One shaft carries a servo motor's rotor, its encoder and the customer's pulley. Distances run back from the mounting face. The pulley end is 19 h6 from -35 to -5, with a 6 x 6 x 25 key flush with the end and an M5 end thread. A seal lip for 20 mm runs between -0.5 and 3.5. Bearings of 20 mm bore sit at 4.5 to 18.5 and of 15 mm at 80 to 91. The rotor core, bore 22.11, fills 30 to 75, with a tab 2.9 wide reaching in to 9.7 from the axis; brass plates, 3 thick and bored 22.00, must grip at both its ends, hot too. An encoder hub with a 6 mm bore starts at 93.5, its M3 set screw at 99.5. Peak torque is 7.2 N m, the belt pulls 390 N at -20, and thrust is 150 N either way. Yearly need: 50,000.

Strength hardly decides anything. The belt bends the shaft with 390 × 0.0315 = 12.3 N m at the front bearing, 16 MPa on 20 mm. The lip seal wants a hard, ground surface, so I take 42CrMo4, turned, hardened and ground between centres. At the pulley end the centre sits in the countersink of the M5 thread, which is therefore 60°, 8 wide at the end face and 2.6 deep. In a plain 90° countersink, 6.2 wide, a 60° centre would bear only on the mouth of the thread.

Diameters fall both ways from a 26 mm collar at 18.5 to 27. The front bearing goes on from one end; plates, core and rear bearing go on from the other. The core's seat is 22.06: 0.06 tight in the brass plates, while the core slides on with 0.05 of play.

A 3 mm groove takes the core's tabs. Its bottom is 9.5 from the axis, and the next step is 9.25 in radius, so the groove runs out to the rear and the tabs can enter. Undercuts 0.8 wide let the grinding wheel run out at the shoulders. The encoder stub is 5.98, with a flat for the set screw.

CAD program (CadQuery, mm):

```python
"""Shaft."""

import math
import cadquery as cq

LEAD_IN = 0.3
FRONT_BEARING, REAR_BEARING = (20, 47, 14, 28.6), (15, 35, 11, 21.4)
Z_FRONT_BEARING = 4.5
Z_REAR_BEARING = 80
Z_FRONT_SHOULDER = Z_FRONT_BEARING + FRONT_BEARING[2]
Z_WAVE = Z_REAR_BEARING + REAR_BEARING[2]
Z_STACK_END = 75
CORE_SHEET, CORE_SHEETS = 0.5, 90
BALANCE_T = 3
PACK = CORE_SHEETS * CORE_SHEET / 2
Z_CORE = Z_STACK_END - 2 * PACK
SHAFT_D, SHAFT_OUT, SHAFT_END_L, SHAFT_CHAMFER = 19, 35, 30, 0.5
KEY_W, KEY_L, KEY_SEAT = 6, 25, 3.5
END_THREAD, END_SINK = 5, 8  # the countersink seats a 60° centre for grinding
END_THREAD_L, END_DRILL, END_DRILL_L = 12, 4.2, 16
BEARING_FIT, COLLAR_D, CORE_SEAT_D, REAR_SHOULDER_D, NECK_D = 0.01, 26, 22.06, 18.5, 10  # bearing seats k5; the core's seat keeps the brass plates tight when hot
TAB_GROOVE_W, TAB_GROOVE_R = 3, 9.5
STUB_D, STUB_PLAY, STUB_L, STUB_FLAT, STUB_FLAT_L = 6, 0.02, 9, 2.5, 5.5
KEY_FIT, UNDERCUT_W, UNDERCUT_DEPTH, CENTRE_D = 0.02, 0.8, 0.25, 2.5
Z_CORE_SEAT, Z_CORE_SEAT_END = Z_CORE - BALANCE_T, Z_STACK_END + BALANCE_T + 0.8
Z_HUB = 93.5


def tan(angle):
    return math.tan(math.radians(angle))


def stepped(steps):
    """The (radius, z) run of a shaft from (diameter, from, to, chamfer at the start, chamfer at the end)."""
    run = []
    for d, start, end, first, last in steps:
        run += [(d / 2 - first, start), (d / 2, start + first)] if first else [(d / 2, start)]
        run += [(d / 2, end - last), (d / 2 - last, end)] if last else [(d / 2, end)]
    return [p for p, before in zip(run, [(0, 0), *run]) if math.dist(p, before) > 0.01]


Z_SHAFT_END = Z_HUB + STUB_L
SHAFT_STEPS = [
    (SHAFT_D, -SHAFT_OUT, SHAFT_END_L - SHAFT_OUT, SHAFT_CHAMFER, 0),
    (FRONT_BEARING[0] + BEARING_FIT, SHAFT_END_L - SHAFT_OUT, Z_FRONT_SHOULDER, SHAFT_CHAMFER, 0),
    (COLLAR_D, Z_FRONT_SHOULDER, Z_CORE_SEAT, LEAD_IN, LEAD_IN),
    (CORE_SEAT_D, Z_CORE_SEAT, Z_CORE_SEAT_END, 0, SHAFT_CHAMFER),
    (REAR_SHOULDER_D, Z_CORE_SEAT_END, Z_REAR_BEARING, 0, 0),
    (REAR_BEARING[0] + BEARING_FIT, Z_REAR_BEARING, Z_WAVE + SHAFT_CHAMFER, 0, SHAFT_CHAMFER),
    (NECK_D, Z_WAVE + SHAFT_CHAMFER, Z_HUB, 0, 0),
    (STUB_D - STUB_PLAY, Z_HUB, Z_SHAFT_END, 0, LEAD_IN)]
UNDERCUTS = [  # run-outs for the grinding wheel: (diameter of the seat, from)
    (FRONT_BEARING[0], Z_FRONT_SHOULDER - UNDERCUT_W), (CORE_SEAT_D, Z_CORE_SEAT), (REAR_BEARING[0], Z_REAR_BEARING), (STUB_D, Z_HUB)]

shaft = (
    cq.Workplane("XZ")
    .polyline([(0, -SHAFT_OUT), *stepped(SHAFT_STEPS), (CENTRE_D / 2, Z_SHAFT_END), (0, Z_SHAFT_END - CENTRE_D / 2 / tan(30))])
    .close()
    .revolve(360, (0, 0, 0), (0, 1, 0))
)
for d, z in UNDERCUTS:
    r = d / 2 - UNDERCUT_DEPTH
    shaft = shaft.cut(cq.Workplane("XY", origin=(0, 0, z)).circle(r + 1).circle(r).extrude(UNDERCUT_W))
shaft = (
    shaft
    .faces("<Z").workplane().cskHole(END_THREAD, END_SINK, 60, depth=END_THREAD_L)
    .faces("<Z").workplane().hole(END_DRILL, END_DRILL_L)
)
# Key seat, open at the end
shaft = shaft.cut(
    cq.Workplane("XZ", origin=(0, SHAFT_D / 2 - KEY_SEAT, -SHAFT_OUT))
    .slot2D(2 * KEY_L, KEY_W - KEY_FIT, 90)
    .extrude(-KEY_W)
)
# Groove for the tabs of the rotor laminations
shaft = shaft.cut(
    cq.Workplane("XZ", origin=(0, TAB_GROOVE_R, Z_REAR_BEARING))
    .slot2D(2 * (Z_REAR_BEARING - Z_CORE + CORE_SHEET) + TAB_GROOVE_W, TAB_GROOVE_W, 90)
    .extrude(-TAB_GROOVE_W)
)
# Flat for the hub's set screw
shaft = shaft.cut(
    cq.Workplane("XY", origin=(0, STUB_FLAT, Z_SHAFT_END - STUB_FLAT_L))
    .box(STUB_D, STUB_D, STUB_FLAT_L, centered=(True, False, False))
)

result = shaft
```
